The housing holds one robot joint motor together and carries its 2.1 N m reaction to a side plate. Yearly need: 360. Take z from the side plate's face along the motor axis, y up.

- Side plate: M5 threads at (±43, ±43) for bolts through the whole motor.
- Reducer body: 66 diameter, to z 28. Its clamp screw at z 15, x 6.5 is turned from below.
- Front bearing shield: 68 diameter, z 28.5 to 38.5.
- Stator: 70 diameter, z 45.5 to 55.5, with windings 5 longer at each end.
- Rear shield: seats at z 76 with a 70 spigot, 3 deep; M3 holes at (±45, ±12.5).
- Terminal box, 46 × 36, on top at z 47. Stator leads and a 6 mm cable entering at y 46 must reach it. Threads: M3 at x ±12.5, z 30.5 and 38. The pair at z 30.5 earths the motor through the terminal board, so its threads stay free of the housing's anodising.
- Cover post below: M4 at z 60, x 12.5 or −12.5, by side.

Stay within 120 square.

Bolts, cable and leads all run lengthwise past a round stator, which suits one constant section. I extrude it in 6063-T6; 360 pieces of 76 mm use about 27 m of profile a year.

The section is a 76 mm ring inside a 110 mm square with 3 mm walls. Pairs of 7 mm ribs join ring and wall, and leave an 18 mm wide duct on each side. The cable uses the top one. The corner ports for the M5 bolts are extruded at 6 mm, which allows for the profile's scatter.

The bores step from 66 to 68 to 70 mm toward the rear. Shield and stator therefore go in from that end, and all seats are bored in one set-up. The stator keeps a 3 mm wall round it.

A 14 mm notch at the rear lets the stator leads into the top duct, and a 39 × 16 mm window leads on into the terminal box. A 4.5 mm hole below admits the key for the clamp screw. The lower M4 thread is cut on both sides, so one housing serves left and right.

CAD program (FreeCAD, mm):

```python
"""Motor housing, built from z 0 at the side plate's face.

The places along the axis (HOUSING_AT, CLAMP_AT, BOX_AT, WINDOW_FROM and the like) count from a plane 50 mm before that face.
"""

import math
import FreeCAD as App
import Part
from FreeCAD import Vector

LEAD = 0.5
PITCH = {3: 0.5, 4: 0.7, 5: 0.8, 6: 1, 8: 1.25}
CORE = {3: 2.5, 4: 3.3, 5: 4.2, 6: 5, 8: 6.8}
X, Y, Z = Vector(1, 0, 0), Vector(0, 1, 0), Vector(0, 0, 1)


def both(*points):
    """The points and their mirror images below the x axis."""
    return [(x, s * y) for x, y in points for s in (1, -1)]


def corners(x, y):
    return both((x, y), (-x, y))


BLOCK_W = 100
COVER_POST_AT = 110
REDUCER_BODY = 66
CLAMP_AT = 65
CLAMP_OFF = 6.5
CLAMP_ACCESS = 4.5
HOUSING_AT = BLOCK_W / 2
HOUSING, HOUSING_L, HOUSING_BEVEL, HOUSING_WALL = 110, 76, 10, 3
HOUSING_BORE, HOUSING_RING, HOUSING_EDGE = 65, 76, 1.5
DUCT, RIB = 18, 7
RIB_AT = (DUCT + RIB) / 2
TIE_BOLTS = corners(43, 43)  # M5, they hold the whole motor to the side plate
SHIELD_SCREWS = corners(45, RIB_AT)  # M3, they keep the motor shut when it is taken off
TIE_BOSS, TIE_PORT = 12, 6  # the bolts' ports are extruded, with room for the profile's scatter
WINDOW_FROM, WINDOW_TO = 77, 116
LEAD_NOTCH_W, LEAD_NOTCH_L, LEAD_NOTCH_TO = 14, 18, 44
HOUSING_THREAD = 10
FRONT_SHIELD_AT = 78.5
FRONT_SHIELD_D = 68
STATOR_AT = 95.5
STATOR_D = 70
BOND = 0.05
REAR_SHIELD_AT = HOUSING_AT + HOUSING_L
BOX_AT = 97
BOX_SCREWS = both((-9, RIB_AT))  # M3, about the box's middle
EARTH_SCREWS = both((-16.5, RIB_AT))  # M3, they clamp the board's earth pads and go into bare threads of the housing


def holes(points, into, d, depth, lead=0):
    """Cutters for holes that start at the points and go that way."""
    tools = []
    for p in points:
        tools.append(Part.makeCylinder(d / 2, depth, p, into))
        if lead:
            tools.append(Part.makeCone(d / 2 + lead, d / 2, lead, p, into))
    return tools


def drilled(m, thread):
    """Depth of a blind hole's core under a thread of that depth."""
    return thread + math.ceil(4 * PITCH[m]) / 2 + 0.5


def tapped(points, into, m, thread):
    return holes(points, into, m, thread) + holes(points, into, CORE[m], drilled(m, thread))


def edges_along(shape, axis):
    """The shape's straight edges parallel to the axis."""
    picks = []
    for e in shape.Edges:
        a, b = e.Vertexes[0].Point, e.Vertexes[-1].Point
        if isinstance(e.Curve, Part.Line) and abs((b - a).dot(axis)) > 0.999 * e.Length:
            picks.append(e)
    return picks


def prism(edges):
    return Part.Face(Part.Wire(edges)).extrude(Z * HOUSING_L)


def arc(a, b, c):
    return Part.Arc(a, b, c).toShape()


def housing_outline():
    half = HOUSING / 2
    flat = half - HOUSING_BEVEL
    points = [(half, -flat), (half, flat), (flat, half), (-flat, half),
              (-half, flat), (-half, -flat), (-flat, -half), (flat, -half)]
    points = [Vector(x, y, 0) for x, y in points]
    block = prism(Part.makePolygon(points + points[:1]).Edges)
    return block.makeFillet(HOUSING_EDGE, edges_along(block, Z))


def duct():
    """The duct on the +y side."""
    wall, ring, side = HOUSING / 2 - HOUSING_WALL, HOUSING_RING / 2, DUCT / 2
    low = math.sqrt(ring**2 - side**2)
    a, b = Vector(side, low, 0), Vector(-side, low, 0)
    sides = Part.makePolygon([a, Vector(side, wall, 0), Vector(-side, wall, 0), b]).Edges
    void = prism(sides + [arc(b, Vector(0, ring, 0), a)])
    return void.makeFillet(1, edges_along(void, Z))


def corner_void():
    """The void between the ribs, the ring and the bolt's boss in the +x +y corner."""
    wall, ring, side = HOUSING / 2 - HOUSING_WALL, HOUSING_RING / 2, RIB_AT + RIB / 2
    low = math.sqrt(ring**2 - side**2)
    tie = TIE_BOLTS[0][0]
    k = TIE_BOSS / 2 / math.sqrt(2)
    a, b = Vector(low, side, 0), Vector(side, low, 0)
    c, d = Vector(tie + k, tie - k, 0), Vector(tie - k, tie + k, 0)
    edges = Part.makePolygon([a, Vector(wall, side, 0), Vector(wall, wall - 2 * k, 0), c]).Edges
    edges.append(arc(c, Vector(tie - k, tie - k, 0), d))
    edges += Part.makePolygon([d, Vector(wall - 2 * k, wall, 0), Vector(side, wall, 0), b]).Edges
    edges.append(arc(b, Vector(ring, ring, 0) / math.sqrt(2), a))
    void = prism(edges)
    # the boss runs smoothly into its flanks, so those two edges stay
    sharp = [e for e in edges_along(void, Z)
             if math.hypot(e.CenterOfMass.x - tie, e.CenterOfMass.y - tie) > TIE_BOSS / 2 + 0.1]
    return void.makeFillet(1, sharp)


def housing_section():
    """The extrusion: a ring for the stator in a square wall, with four ducts, eight ribs and four bolt ports."""
    section = housing_outline()
    for void in (duct(), corner_void()):
        for turn in (0, 90, 180, 270):
            section = section.cut(void.rotated(Vector(0, 0, 0), Z, turn))
    for port in holes([Vector(x, y, 0) for x, y in TIE_BOLTS], Z, TIE_PORT, HOUSING_L):
        section = section.cut(port)
    return section


def on_rear(points):
    return [Vector(x, y, HOUSING_L) for x, y in points]


def on_top(points):
    """Points given along the axis from the box's middle, and across."""
    return [Vector(y, HOUSING / 2, BOX_AT - HOUSING_AT + x) for x, y in points]


def on_bottom(points):
    """Points given along the axis from the cover's post, and across."""
    return [Vector(-y, -HOUSING / 2, COVER_POST_AT - HOUSING_AT + x) for x, y in points]


HOUSING_BORES = [(STATOR_D + BOND, REAR_SHIELD_AT - STATOR_AT), (FRONT_SHIELD_D, REAR_SHIELD_AT - FRONT_SHIELD_AT), (REDUCER_BODY, HOUSING_L)]  # diameter, and depth from the rear
COVER_HOLES = both((0, RIB_AT))
CLAMP_HOLE = (CLAMP_AT - COVER_POST_AT, -CLAMP_OFF)
WINDOW_W, WINDOW_R = DUCT - 2, 4.5


def lead_notch():
    """The way of the stator's leads into the top duct."""
    length = HOUSING_BORE / 3
    notch = Part.makeBox(LEAD_NOTCH_W, length, LEAD_NOTCH_L,
                         Vector(-LEAD_NOTCH_W / 2, LEAD_NOTCH_TO - length, HOUSING_L - LEAD_NOTCH_L))
    return notch.makeFillet(WINDOW_R, edges_along(notch, Z))


def housing_window():
    """The way from the duct into the terminal box."""
    depth = HOUSING_WALL + 1
    window = Part.makeBox(WINDOW_W, depth, WINDOW_TO - WINDOW_FROM,
                          Vector(-WINDOW_W / 2, HOUSING / 2 - depth, WINDOW_FROM - HOUSING_AT))
    return window.makeFillet(WINDOW_R, edges_along(window, Y))


housing = housing_section()
tools = []
for d, depth in HOUSING_BORES:
    tools += holes(on_rear([(0, 0)]), -Z, d, depth)
tools += holes(on_rear([(0, 0)]), -Z, STATOR_D + BOND, 1, LEAD)
tools += holes([Vector(0, 0, 0)], Z, REDUCER_BODY, 1, LEAD)
tools += [lead_notch(), housing_window()]
tools += tapped(on_rear(SHIELD_SCREWS), -Z, 3, HOUSING_THREAD)
tools += tapped(on_top(BOX_SCREWS + EARTH_SCREWS), -Y, 3, HOUSING_THREAD - 2)
tools += tapped(on_bottom(COVER_HOLES), Y, 4, HOUSING_THREAD)
tools += holes(on_bottom([CLAMP_HOLE]), Y, CLAMP_ACCESS, HOUSING / 2)
for tool in tools:
    housing = housing.cut(tool)

result = housing.removeSplitter()
Part.show(result)
```
